Houses a robot's 10 W computer on a level rail and shelf. Datum: the board's middle; heights from the shelf; front is -y.

- Board: 100 x 80, M2.5 holes at x ±43, y -23 and 35.
- Front sockets: two USB stacks at x -4 and -22, 14.5 wide, rising 17.6 above the board's underside. A power jack at x 35, its axis 7.6 above the underside.
- Heat sink and 40 mm fan at y 12, up to 35.6 above the underside. The fan blows down through a 37.4 bore round a 21 hub.
- Shelf: 3.4 mm holes at x ±56, y 0 and 37, reached from below.
- A load may hang 28 above the shelf, everywhere ahead of y -17.
- A separate sheet cover, 1.5 thick, closes the top and takes a 100 N hand. Six slots of 36 x 4 in it, over the fan, let in the air.
- Ten a year, indoors.

The load's underside and the fan's height conflict, so the case has two levels. Ahead of y -15 it is 24.5 mm high, which leaves room for the cover under the load and 0.9 mm over the USB sockets. Behind, it is 46 high, with 4.4 mm of air above the fan.

At ten a year a box with this many openings is best printed. It is PETG, 122 x 88 mm, with 2 mm walls and a 3 mm floor, and stands on its floor in the printer.

Four 8 mm pillars run the full height. Each takes an M3 insert at both ends, one for the cover and one for the shelf, and carries a hand's push straight down. Four 3 mm bosses take the board's M2.5 inserts.

The USB opening is open at the top, since only 0.9 mm of wall would be left over the sockets. Twelve slots of 3 x 22 in the rear wall let out the air: 792 mm², against 752 in the fan's bore.

The part in FreeCAD (millimetres):

```python
"""Computer case."""

import FreeCAD as App
import Part
from FreeCAD import Vector

FRAME_L = 325
INSERT_HOLE, INSERT_DEEP = 4, 8  # for M3 inserts
SHEET = 1.5
CASE, CASE_WALL, CASE_FLOOR, CASE_R, CASE_AT = (122, 88, 46), 2, 3, 3, (44, 342)
CASE_STEP, CASE_STEP_Y = 21.5, FRAME_L + SHEET - CASE_AT[1]  # over the rail its top is stepped down, under the load's seat
CASE_PILLAR, CASE_SCREWS = 8, [(x, y) for x in (-56, 56) for y in (0, 37)]  # the lid is screwed on from above, the shelf from below
LID_BEND = SHEET
COMPUTER_HOLES = [(x, y) for x in (-43, 43) for y in (-23, 35)]
COMPUTER_BOSS = 3
USB_X = (-4, -22)
JACK_X = 35
JACK_Z = 7.6

CASE_INSIDE = (CASE[0] - 2 * CASE_WALL, CASE[1] - 2 * CASE_WALL)

front, low = -CASE[1] / 2, CASE[2] - CASE_STEP
step = CASE_STEP_Y + 0.5
corners = [(front, 0), (-front, 0), (-front, CASE[2]), (step, CASE[2]), (step, low), (front, low)]
side = Part.Face(Part.makePolygon([Vector(-CASE[0] / 2, y, z) for y, z in corners + corners[:1]]))
case = side.extrude(Vector(CASE[0], 0, 0))
bend = [e for e in case.Edges if abs(e.CenterOfMass.y - step) < 0.01 and abs(e.CenterOfMass.z - CASE[2]) < 0.01]
case = case.makeFillet(LID_BEND, bend)
upright = [e for e in case.Edges if e.BoundBox.ZLength > 1 and abs(e.CenterOfMass.y) > -front - 0.01]
case = case.makeFillet(CASE_R, upright)

inside = Part.makeBox(*CASE_INSIDE, CASE[2], Vector(-CASE_INSIDE[0] / 2, -CASE_INSIDE[1] / 2, CASE_FLOOR))
pillars = [
    Part.makeBox(CASE_PILLAR, CASE_PILLAR, CASE[2] + 2, Vector(x - CASE_PILLAR / 2, y - CASE_PILLAR / 2, CASE_FLOOR - 1))
    for x, y in CASE_SCREWS
]
case = case.cut(inside.cut(pillars))

bosses = [Part.makeCylinder(3.75, COMPUTER_BOSS, Vector(x, y, CASE_FLOOR)) for x, y in COMPUTER_HOLES]
case = case.multiFuse(bosses).removeSplitter()

cuts = []
for x, y in COMPUTER_HOLES:
    cuts.append(Part.makeCylinder(1.75, 5, Vector(x, y, CASE_FLOOR + COMPUTER_BOSS - 5)))  # M2.5 inserts
for z in (0, CASE[2]):
    for x, y in CASE_SCREWS:
        cuts.append(Part.makeCylinder(INSERT_HOLE / 2, 2 * INSERT_DEEP, Vector(x, y, z - INSERT_DEEP)))

# openings for the plugs
usb_width = USB_X[0] - USB_X[1] + 16
cuts.append(Part.makeBox(usb_width, CASE_WALL, low, Vector(sum(USB_X) / 2 - usb_width / 2, front, CASE_FLOOR + COMPUTER_BOSS + 1)))
cuts.append(Part.makeCylinder(5.5, CASE_WALL, Vector(JACK_X, front, CASE_FLOOR + COMPUTER_BOSS + JACK_Z), Vector(0, 1, 0)))

for i in range(12):  # the fan's air leaves at the back
    x = (i - 5.5) * 7
    cuts.append(Part.makeBox(3, 2 * CASE_WALL, 22, Vector(x - 1.5, -front - CASE_WALL, CASE[2] / 2 - 11)))

case = case.cut(cuts).removeSplitter()

result = case
Part.show(result)
```
